In an adjustable cane, a wooden leg needs a top piece that holds a snap pin. Heights are from the leg's upper shoulder.

- The leg's tenon is 19.8 mm across and 48 mm long; its shoulder is 21 mm across.
- The pin is 8.2 mm, at 58 mm, on one side. Its spring works in a 19 mm bore and reaches 42.3 mm above the pin.
- A plug with a 19.3 mm stem, 14 mm long, is pressed in at the top; its shoulder sits at 115.5 mm.
- Everything slides in a 23 mm bore.
- A clamp ring of 22 mm bore grips between 29 and 36 mm at the longest setting. A little beyond that, the part must stop against the ring.
- Loads: 1,110 N from the pin, and 24 N m of bending at the ring.
- Damp use; 150 a year.

6061-T6 tube with a 19 mm bore suits the spring as it comes, so I turn the outside and open the two ends. The head is 22.6 mm, 0.2 mm a side under the sliding bore. Its 1.8 mm wall takes the pin at 1,110 / (8.2 x 1.8) = 75 MPa.

The lowest 48 mm is a skirt of 21.8 mm, which runs free through the slack ring. The head's step cannot pass, so with the collar one turn slack the leg stops 13 mm after the longest setting. A 1.5 mm taper from 21 mm leads the skirt in. Bored to 20 mm for the tenon and its glue, the skirt has only 0.9 mm of wall: 24,000 / 297 = 81 MPa, plus 19 MPa of direct load, with no help from the wood.

The top is bored 19.2 mm, 15 mm deep, a 0.1 mm press on the plug. The tenon does not fit that end, so the tube cannot be glued on upside down. It is anodised against damp.

The part in FreeCAD (millimetres):

```python
"""Lock tube, standing on the leg's upper shoulder at Z = 0. Sizes that end in _AT are heights above the sole of the cane's foot."""

import FreeCAD as App
import Part
from FreeCAD import Vector

HOLE_PITCH = 25.4
HOLE_D = 8.5
HOLE_AT = 321
HOLES_BELOW = 2  # free holes between the button and the collar
BUTTON_AT = HOLE_AT + HOLES_BELOW * HOLE_PITCH
SHAFT_D = 27
SHAFT_WALL = 2
SHAFT_BORE = SHAFT_D - 2 * SHAFT_WALL
LOWER_D = 22
LOWER_TOP_AT = BUTTON_AT + 70  # with its lock tube and guide plug
PLUG_D = SHAFT_BORE - 0.4
PLUG_HEAD = 12.5
PLUG_AT = LOWER_TOP_AT - PLUG_HEAD
PLUG_STEM_D = 19.3
PLUG_STEM_L = 14
TUBE_D = PLUG_D
TUBE_BORE = 19
TUBE_HOLE_D = HOLE_D - 0.1
TUBE_AT = BUTTON_AT - 58
TUBE_L = PLUG_AT - TUBE_AT
SKIRT_D = LOWER_D - 0.2  # runs free in the slack clamp ring
SKIRT_L = 48
SKIRT_BORE = 20  # the tenon fits this end only
SEAT_D = PLUG_STEM_D - 0.1  # the plug is pressed in here
SEAT_L = PLUG_STEM_L + 1
TOP_TENON_L = SKIRT_L
SKIRT_BORE_L = TOP_TENON_L + 1
SHOULDER_EDGE = 0.5  # leads swollen wood into the clamp ring
SKIRT_NOSE_D = LOWER_D - 2 * SHOULDER_EDGE  # as wide as the shoulder that it stands on
SKIRT_LEAD = 1.5  # leads the skirt into the clamp ring

profile = Part.makePolygon(
    [
        Vector(SKIRT_BORE / 2, 0, 0),
        Vector(SKIRT_NOSE_D / 2, 0, 0),
        Vector(SKIRT_D / 2, 0, SKIRT_LEAD),
        Vector(SKIRT_D / 2, 0, SKIRT_L),
        Vector(TUBE_D / 2, 0, SKIRT_L),
        Vector(TUBE_D / 2, 0, TUBE_L),
        Vector(SEAT_D / 2, 0, TUBE_L),
        Vector(SEAT_D / 2, 0, TUBE_L - SEAT_L),
        Vector(TUBE_BORE / 2, 0, TUBE_L - SEAT_L),
        Vector(TUBE_BORE / 2, 0, SKIRT_BORE_L),
        Vector(SKIRT_BORE / 2, 0, SKIRT_BORE_L),
        Vector(SKIRT_BORE / 2, 0, 0),
    ]
)
tube = Part.Face(profile).revolve(Vector(0, 0, 0), Vector(0, 0, 1), 360)

button_hole = Part.makeCylinder(
    TUBE_HOLE_D / 2,
    TUBE_D,
    Vector(0, 0, BUTTON_AT - TUBE_AT),
    Vector(0, -1, 0),
)

result = tube.cut(button_hole)
Part.show(result)
```
